We need the pressure body of a DN300 PN25 globe valve, 300 a year. It joins two pipes in line and holds a level seat between them, with the flow entering above the seat. Heights are from the pipe axis, at mid-length.

- Pipes: faces at ±380 mm, flanges 485 across, raised face 395, bore 300, 16 holes of 30 on a 430 circle, off the centre lines.
- Seat ring: 271.8 across, 28 high, bore 250, underside at 17.
- Bonnet: joint face at 335, spigot 379.7 across, ending at 330.3 on a 3.3 mm gasket, 16 M24 studs on a 435 circle.
- Disc: 273.5 across, its rim at 59 to 73 when shut. A piston of the same size above it spans 203 to 258. Both rise 92 and need guiding throughout.

Loads are 25 bar (37.5 on test) and 200 kN down on the seat. The service is steam, water or oil at up to 350 °C.

An S-shaped passage with a shelf for the seat can only sensibly be cast, so this is cast steel, sand cast with cores that leave through the three mouths. The mould parts on the upright plane through the pipe axis, and the webs and flange backs are drafted from it.

The pot is 374 mm outside with a 20 mm wall. Its hoop stress at 25 bar is 2.5 × 167 / 20 = 21 MPa. The oval necks are stressed higher, since they bend, so two pierced webs 24 mm thick brace them.

From 225 mm up, the wall is 50 mm thick. It is bored to 274 as the piston's cylinder and also backs the gasket. Four ribs carry that bore down to the disc's rim. They stand at the front and back, out of the inlet's way.

A recess of 380 x 8 holds the gasket captive. The end flanges are spot-faced 34 mm behind their faces, so that the nuts sit flat on drafted backs.

The model, in FreeCAD:

```python
"""Body."""

import FreeCAD as App
import Part
from FreeCAD import Vector
import math

LENGTH, BORE, WALL, DRAFT = 760, 300, 20, 1.5  # a short pattern with a reduced bore; the usual length of EN 558 is 850
FLANGE_D, FLANGE_C, FACE_D, FACE_H = 485, 34, 395, 4  # EN 1092-1 PN25 DN300 with raised face B1; 34 from the face to the nuts' seats
HOLES, BOLT_CIRCLE, BOLT_HOLE, SPOT_D = 16, 430, 30, 51  # EN 1092-1, for M27 bolts off the centre lines
END_T, BACK_DRAFT, FLANGE_T = 35, 2.2, 40  # the end flanges' rims, whose backs are drafted from the parting, and those of the bonnet joint
FLANGE_BACK = LENGTH / 2 - FACE_H - END_T
HUB_R, HUB_L, HUB_TOE_R = 172, 31, 189
LAND_R, LAND_H = 194, 6  # inside the faced backs of the bonnet joint's flanges
POT_R, POT_BOTTOM, NECK_TOP = 187, -14, 335
STUD_CIRCLE = 435
STUD_HOLE = 26
RECESS_D = 380
RECESS_H = 8
DECK_TOP, DECK_R, DECK_SLOPE_TOP = 35, 152, 85  # the dividing wall
GUIDE_D, GUIDE_Z, LEAD_IN = 274, 225, 1.5  # the pot's mouth is thickened inward, and bored as the piston's cylinder
GUIDE_RIB_X, GUIDE_RIB_T, GUIDE_RIB_Z = 49, 22, 50  # four ribs carry that bore on down to the disc
ARROW_Z, ARROW_H = 215, 3
ARROW = [(20, -6), (20, 6), (-40, 6), (-40, 18), (-80, 0), (-40, -18), (-40, -6)]  # the way of the flow, cast on the pot's back
LOWER_NECK = [(-330, 166, -163, 163), (-285, 165, -152, 146), (-240, 167, -162, 120), (-190, 170, -187, 92), (-130, 170, -210, 72), (-65, 168, -220, 66),
              (0, 164, -212, 70), (60, 148, -186, 74), (105, 120, -148, 72), (138, 88, -104, 60), (162, 48, -52, 36), (170, 18, -8, 26)]
UPPER_NECK = [(30, 152, 40, 262), (90, 174, 30, 258), (150, 179, 2, 248), (205, 177, -56, 229), (255, 171, -110, 200), (292, 166, -140, 173), (330, 166, -163, 163)]
LOWER_BLEND, UPPER_BLEND = 11, 35
WEB_T, WEB_HOLE_R = 24, 12
WEBS = [([(-305, 140), (-178, 232), (-178, 70)], [(-278, 126), (-193, 184), (-198, 84)]),  # outline and hole of each web
        ([(105, -142), (285, -117), (200, 0), (105, -20)], [(162, -101), (240, -92), (190, -42), (170, -48)])]
SEAT_BORE = 250
SEAT_D = 272
SEAT_H = 28
SEAT_Z = 17

X, Y, Z = Vector(1, 0, 0), Vector(0, 1, 0), Vector(0, 0, 1)


def outline(*corners, inset=0):
    """A polygon as a wire on XZ; a corner with a third number is rounded. Convex ones can be inset."""
    stretches = []
    for before, (x, z, *radius), after in zip(corners[-1:] + corners[:-1], corners, corners[1:] + corners[:1]):
        corner = Vector(x, 0, z)
        u = (Vector(before[0], 0, before[1]) - corner).normalize()
        v = (Vector(after[0], 0, after[1]) - corner).normalize()
        angle = u.getAngle(v)
        if inset:
            corner = corner + (u + v) * (inset / math.sin(angle))
        if radius:
            r = radius[0] - inset
            reach = r / math.tan(angle / 2)
            middle = corner + (u + v).normalize() * (r / math.sin(angle / 2) - r)
            stretches.append([corner + u * reach, middle, corner + v * reach])
        else:
            stretches.append([corner])
    edges = []
    for stretch, following in zip(stretches, stretches[1:] + stretches[:1]):
        if len(stretch) == 3:
            edges.append(Part.Arc(*stretch).toShape())
        edges.append(Part.LineSegment(stretch[-1], following[0]).toShape())
    return Part.Wire(edges)


def revolved(corners, axis=Z):
    """An outline turned about an axis through the origin."""
    return Part.Face(outline(*corners)).revolve(Vector(0, 0, 0), axis, 360)


def drafted(corners, depth, draft):
    """A convex outline extruded along y, its sides drafted inward."""
    tip = outline(*corners, inset=depth * math.tan(math.radians(draft))).translated(Y * depth)
    return Part.makeLoft([outline(*corners), tip], True, True)


def ring_of(circle, diameter, height, z):
    """Cylinders on a bolt circle, off the centre lines."""
    angles = [(i + 0.5) * 2 * math.pi / HOLES for i in range(HOLES)]
    return [
        Part.makeCylinder(diameter / 2, height, Vector(circle / 2 * math.cos(a), circle / 2 * math.sin(a), z))
        for a in angles
    ]


def neck(rows, wall=0):
    """A neck lofted along x or, with a wall, the passage in it."""
    sections = []
    for before, (x, half, low, high), after in zip(rows[:1] + rows, rows[:-2] if wall and rows[-1][1] < 2 * wall else rows, rows[1:] + rows[-1:]):
        side, floor, roof = (wall * math.hypot(1, (after[k] - before[k]) / (after[0] - before[0])) for k in (1, 2, 3))
        ellipse = Part.Ellipse(Vector(0, 0, 0), half - side, min(half - side, (high - roof - low - floor) / 2))
        section = Part.Wire([ellipse.toShape()])
        # Major axis along y, minor axis along z
        section.Placement = App.Placement(Vector(x, 0, (low + floor + high - roof) / 2), App.Rotation(Vector(1, 1, 1), 120))
        sections.append(section)
    return Part.makeLoft(sections, True, False, False, 8)


def blend(body, part, radius):
    """The two united, with a fillet where their surfaces meet."""
    old = Part.Compound(body.Edges + part.Edges)

    def is_new(edge):
        point = edge.valueAt(edge.getParameterByLength(0.4 * edge.Length))
        return Part.Vertex(point).distToShape(old)[0] > 0.01

    united = body.fuse(part)
    return united.makeFillet(radius, [edge for edge in united.Edges if is_new(edge)])


def body_shell():
    """The body's outside, without its flanges."""
    land = NECK_TOP - FLANGE_T - LAND_H
    shell = revolved([(0, POT_BOTTOM), (POT_R, POT_BOTTOM, 12), (POT_R, land - 4, 6), (LAND_R, land), (LAND_R, NECK_TOP - 10), (0, NECK_TOP - 10)])
    shell = blend(shell, neck(UPPER_NECK), UPPER_BLEND)
    shell = blend(shell, neck(LOWER_NECK), LOWER_BLEND)
    hub = [(-HUB_L - 10, 0), (-HUB_L - 10, HUB_R - 28), (-HUB_L + 6, HUB_R, 14), (-6, HUB_R + 2, 6), (3, HUB_TOE_R), (10, HUB_TOE_R), (10, 0)]
    for side in (-1, 1):
        shell = shell.fuse(revolved([(side * (FLANGE_BACK + x), *rest) for x, *rest in hub], X))
    for edge, hole in WEBS:
        half_web = drafted(edge, WEB_T / 2, 2 * DRAFT)
        half_web = half_web.cut(drafted([(*p, WEB_HOLE_R) for p in hole], WEB_T / 2, -2 * DRAFT))
        shell = shell.fuse(half_web.fuse(half_web.mirror(Vector(0, 0, 0), Y)))
    arrow = Part.Face(outline(*[(x, ARROW_Z + z) for x, z in ARROW])).extrude(Y * (2 * POT_R))
    return shell.fuse(arrow.common(Part.makeCylinder(POT_R + ARROW_H, NECK_TOP)))


def body_room():
    # The S-shaped passage
    inside, throat, guide = POT_R - WALL, SEAT_BORE / 2, GUIDE_D / 2
    left, right = GUIDE_RIB_X - GUIDE_RIB_T / 2 - 1, GUIDE_RIB_X + GUIDE_RIB_T / 2 + 1
    rib = drafted([(left, GUIDE_RIB_Z, 6), (right, GUIDE_RIB_Z, 6), (right, NECK_TOP), (left, NECK_TOP)], inside / 2, DRAFT)
    rib = rib.translated(Vector(0, -inside, 0))
    ribs = [rib, rib.translated(X * (-2 * GUIDE_RIB_X))]
    ribs = ribs + [r.rotated(Vector(0, 0, 0), Z, 180) for r in ribs]
    above_deck = revolved([(0, 0), (DECK_R + 10, 0, 25), (POT_R - 1, DECK_SLOPE_TOP - 8), (POT_R + 6, NECK_TOP), (0, NECK_TOP)])
    # Drawn on the -x side, to keep the seam out of the upper passage
    below_deck = revolved([(0, -20), (-DECK_R - 24, -20), (-DECK_R - 2, DECK_TOP, 8), (0, DECK_TOP)])
    pot = revolved([(0, -40), (throat - 15, -40), (throat, -15), (throat, DECK_TOP), (DECK_R, DECK_TOP, 6), (inside, DECK_SLOPE_TOP, 40),
                    (inside, GUIDE_Z - inside + guide, 20), (guide - 10, GUIDE_Z + 10), (0, GUIDE_Z + 10)])
    # The guide bore, which also trims the ribs
    bore_z = GUIDE_RIB_Z - 5
    bore = Part.makeCylinder(guide, NECK_TOP - bore_z, Vector(0, 0, bore_z))
    room = neck(LOWER_NECK, WALL).cut(above_deck)
    room = room.fuse(neck(UPPER_NECK, WALL).cut(below_deck))
    room = room.fuse(pot).cut(ribs).fuse(bore)
    mouth = [(FLANGE_BACK - 40, 0), (FLANGE_BACK - 40, BORE / 2 - 36), (FLANGE_BACK - 12, BORE / 2, 20), (LENGTH / 2, BORE / 2), (LENGTH / 2, 0)]
    for side in (-1, 1):
        profile = [(side * x, *rest) for x, *rest in mouth]
        # Turned to bring the seam to the side, where the passage is widest
        room = room.fuse(revolved(profile, X).rotated(Vector(0, 0, 0), X, 90))
    return room.removeSplitter()


def end_flange():
    r = FLANGE_D / 2 + 1
    seat = END_T + FACE_H - FLANGE_C
    section = [(-r, BACK_DRAFT), (0, -BACK_DRAFT), (r, BACK_DRAFT), (r, END_T), (-r, END_T), (-r, BACK_DRAFT)]
    flange = Part.Face(Part.makePolygon([Vector(-r, y, z) for y, z in section])).extrude(X * (2 * r))
    flange = flange.common(Part.makeCylinder(FLANGE_D / 2, 3 * END_T, Vector(0, 0, -1.5 * END_T)))
    flange = flange.fuse(Part.makeCylinder(FACE_D / 2, FACE_H, Vector(0, 0, END_T)))
    flange = flange.cut(ring_of(BOLT_CIRCLE, BOLT_HOLE, END_T, seat))
    return flange.cut(ring_of(BOLT_CIRCLE, SPOT_D, END_T, seat - END_T))


body = body_shell()
flange = end_flange()
for side in (-1, 1):
    placed = flange.rotated(Vector(0, 0, 0), Y, side * 90).translated(Vector(side * FLANGE_BACK, 0, 0))
    body = body.fuse(placed)

body = body.fuse(Part.makeCylinder(FLANGE_D / 2, FLANGE_T, Vector(0, 0, NECK_TOP - FLANGE_T)))
body = body.cut(Part.makeCylinder(RECESS_D / 2, RECESS_H, Vector(0, 0, NECK_TOP - RECESS_H)))
body = body.cut(ring_of(STUD_CIRCLE, STUD_HOLE, FLANGE_T, NECK_TOP - FLANGE_T))
body = body.cut(body_room())
body = body.cut(Part.makeCylinder(SEAT_D / 2, SEAT_H, Vector(0, 0, SEAT_Z)))

# The rims of the recess and of the guide bore
lead_ins = [(NECK_TOP, RECESS_D / 2), (NECK_TOP - RECESS_H, GUIDE_D / 2)]
rims = [
    e for e in body.Edges
    if isinstance(e.Curve, Part.Circle) and (round(e.Curve.Center.z, 2), round(e.Curve.Radius, 2)) in lead_ins
]
result = body.makeChamfer(LEAD_IN, rims)
Part.show(result)
```
